Needed: 8,000 covers a year for the front of a walking robot's upper thigh, two per robot. The cover hides a ribbed metal shield and a drive, and takes only knocks.

Positions are from the hip's roll axis: x forward, y sideways, z up.

- The shield's flat front face lies at x = 47. It is 92 mm wide at most, and its rounded top ends at z = 42.
- A half tube of 42.5 mm radius, about a vertical line at x = 25, stands through that face up to z = -50. Its front is at x = 67.5.
- Two ribs stand out to x = 55.5, between y = 28 and 37 on each side.
- The shield has two 3.4 mm holes at y = ±24, z = -46. It is 9 mm thick there and can be reached from behind.
- The lower thigh turns below z = -124.
- No fastener may show from the front.

With no load to carry and a curved visible face, this is a moulded shell: PC-ABS for toughness in knocks, 2 mm thick, then painted.

The rim follows the shield's outline at x = 47, 92 mm wide. The front swells to x = 72. That puts the inside at about x = 70 over the half tube, some 2.5 mm clear of it. The ribs set the width further back: at x = 56 the cover is 84 mm wide, which clears their outer edges by about 1.3 mm. With 82 mm it would be 0.3 mm, of which the play in the screw holes can take 0.25 mm, and the spread of casting and moulding the rest.

Since nothing may show, two blind posts of 5.8 mm diameter reach back to the shield's holes. Tapping screws of 2.9 × 16 mm come from behind, pass the 9 mm of metal and bite 7 mm into 2.3 mm pilot holes. For the screws, 8 mm of depth would do, but then each post would run on solid for another 11 mm to a root 6.2 mm thick. On a 2 mm wall that leaves a sink mark in the painted face, just where nothing may show. So the holes run on for some 19.5 mm, to 1.4 mm under the face, and the wall is thinned to the same 1.4 mm in a ring round each root. That makes the posts sleeves, 2.1 mm thick at the root, where no ball over 2.4 mm fits in: as much as at a rib of the usual 60% of the wall, with its fillets. The face slopes by some 25° there, so the core pins for the holes are keyed and their ends ground to that slope; a flat end at 18 mm would leave up to 3.2 mm of plastic over it.

The dome narrows all the way from the rim, so the mould opens straight along x. The lower end is open, just above z = -124 and clear of the turning thigh. Its edge slopes by 1° and so leaves the mould without a slide.

The model, in FreeCAD:

```python
"""Upper thigh cover."""

import math
import FreeCAD as App
import Part
from FreeCAD import Vector

X = Vector(1, 0, 0)
HIP_YAW = Vector(25, 0, -124)
COVER_WALL = 2
TAPPING, TAPPING_PILOT = 2.9, 2.3
ROOT_WALL, ROOT_RING = 1.4, 10  # the wall over a post's hole and in a ring round its root, against sink marks


def polar(radius, angle):
    return radius * math.cos(math.radians(angle)), radius * math.sin(math.radians(angle))


def both_sides(half):
    """A symmetric outline from its right half."""
    return [*half, *((-p[0], *p[1:]) for p in reversed(half) if p[0])]


UPPER_THIGH_PLATE = (43, 47)
UPPER_THIGH_END = HIP_YAW.z + 0.8
UPPER_THIGH_RIM = both_sides([(0, -200), (28, -200), (41, -190), (43, -150), (44.5, -115), (46, -70), (47, -30), (47, 5), (43, 33), (24, 48), (0, 49)])
UPPER_THIGH_COVER = [(UPPER_THIGH_PLATE[1], -46, 46, -200, 42), (56, -42, 42, -190, 38), (65, -30, 30, -168, 27), (70, -19, 19, -140, 6), (72, -7, 7, -95, -30)]  # the second level clears the shield's ribs
UPPER_THIGH_COVER_GRIP = 9
UPPER_THIGH_COVER_SCREWS = [Vector(UPPER_THIGH_PLATE[1] - UPPER_THIGH_COVER_GRIP, side * 24, -46) for side in (1, -1)]


def rod(at, way, d, length, taper):
    """A cone from a point along a direction that widens by the taper angle."""
    return Part.makeCone(d / 2, d / 2 + length * math.tan(math.radians(taper)), length, at, way)


def smooth(points):
    curve = Part.BSplineCurve()
    knots = [float(k) for k in range(len(points) + 1)]
    curve.buildFromPolesMultsKnots(points, [1] * len(knots), knots, True, 3)
    return Part.Wire([curve.toShape()])


def even(rows, count):
    """Rows at even steps, on curves that pass through the given ones and never overshoot them."""
    steps = [math.hypot(b[0] - a[0], max(abs(v - u) for u, v in zip(a[1:5], b[1:5]))) for a, b in zip(rows, rows[1:])]
    rates = [[(v - u) / h for u, v in zip(a, b)] for a, b, h in zip(rows, rows[1:], steps)]
    slopes = [rates[0], *([2 * p * q / (p + q) if p * q > 0 else 0 for p, q in zip(a, b)] for a, b in zip(rates, rates[1:])), rates[-1]]
    out = []
    for i in range(count):
        s, k = i * sum(steps) / (count - 1), 0
        while k < len(steps) - 1 and s > steps[k]:
            s, k = s - steps[k], k + 1
        t, h = s / steps[k], steps[k]
        out.append([(1 + 2 * t) * (1 - t) ** 2 * a + t * (1 - t) ** 2 * h * p + t * t * (3 - 2 * t) * b + t * t * (t - 1) * h * q
                    for a, b, p, q in zip(rows[k], rows[k + 1], slopes[k], slopes[k + 1])])
    return out


def thinned(levels, height, wall):
    """The sides of a cover's room at a height over its rim: a ball as wide as the wall is thick just fits between room and outside."""
    heights, found = [level[0] - levels[0][0] for level in levels], []
    for inward, upward in (polar(wall, angle) for angle in range(91)):
        k = min(sum(h <= height + upward for h in heights), len(levels) - 1)
        t = (height + upward - heights[k - 1]) / (heights[k] - heights[k - 1])
        found.append([way * (a + t * (b - a)) + inward for a, b, way in zip(levels[k - 1][1:], levels[k][1:], (1, -1, 1, -1))])
    return [way * max(column) for column, way in zip(zip(*found), (1, -1, 1, -1))]


def cushion(rim, levels, wall=0, count=14):
    """A cover's body: the smooth outline that the points of rim steer, fitted at each level into (x, y0, y1, z0, z1). With wall: the room inside it."""
    base = levels[0][0]
    steered = [[(rim[k - 1][i] + 4 * p[i] + rim[(k + 1) % len(rim)][i]) / 6 for k, p in enumerate(rim)] for i in (0, 1)]
    shares = [[(p[i] - min(steered[i])) / (max(steered[i]) - min(steered[i])) for i in (0, 1)] for p in rim]
    wires, fine = [], even(levels, 300)
    for k, (x, y0, y1, z0, z1) in enumerate(even(levels, count)):
        if wall:
            height = (x - base) * (1 - wall / (levels[-1][0] - base))
            x, (y0, y1, z0, z1) = base + (height if k else -0.1), thinned(fine, height, wall)
        wires.append(smooth([Vector(x, y0 + u * (y1 - y0), z0 + v * (z1 - z0)) for u, v in shares]))
    return Part.makeLoft(wires, True, False, False, 8)


def posts(spots, grip, depth=60):
    """Blind bosses in a moulded cover, for tapping screws from behind."""
    return [rod(p + X * grip, X, 2 * TAPPING, depth, 0.55) for p in spots]


def root_rings(spots, grip, depth=60):
    """Where the wall is thinned round the posts."""
    return [rod(p + X * grip, X, ROOT_RING, depth, -0.6) for p in spots]


def pilots(spots, grip, depth=60):
    """Cores for the posts, still to be ended under the face."""
    return [rod(p + X * grip, X, TAPPING_PILOT, depth, -0.6) for p in spots]


def upper_thigh_cover_end():
    corners = [(30, UPPER_THIGH_END - 0.5), (110, UPPER_THIGH_END + 0.9), (110, -250), (30, -250)]
    points = [Vector(x, -90, z) for x, z in corners]
    return Part.Face(Part.makePolygon(points + points[:1])).extrude(Vector(0, 180, 0))


room, root_room = (cushion(UPPER_THIGH_RIM, UPPER_THIGH_COVER, wall) for wall in (COVER_WALL, ROOT_WALL))
screws = (UPPER_THIGH_COVER_SCREWS, UPPER_THIGH_COVER_GRIP)

cover = cushion(UPPER_THIGH_RIM, UPPER_THIGH_COVER)
cover = cover.cut(room.fuse([root_room.common(ring) for ring in root_rings(*screws)]).cut(posts(*screws)))
cover = cover.cut([upper_thigh_cover_end(), *(root_room.common(pilot) for pilot in pilots(*screws))])

result = cover
Part.show(result)
```
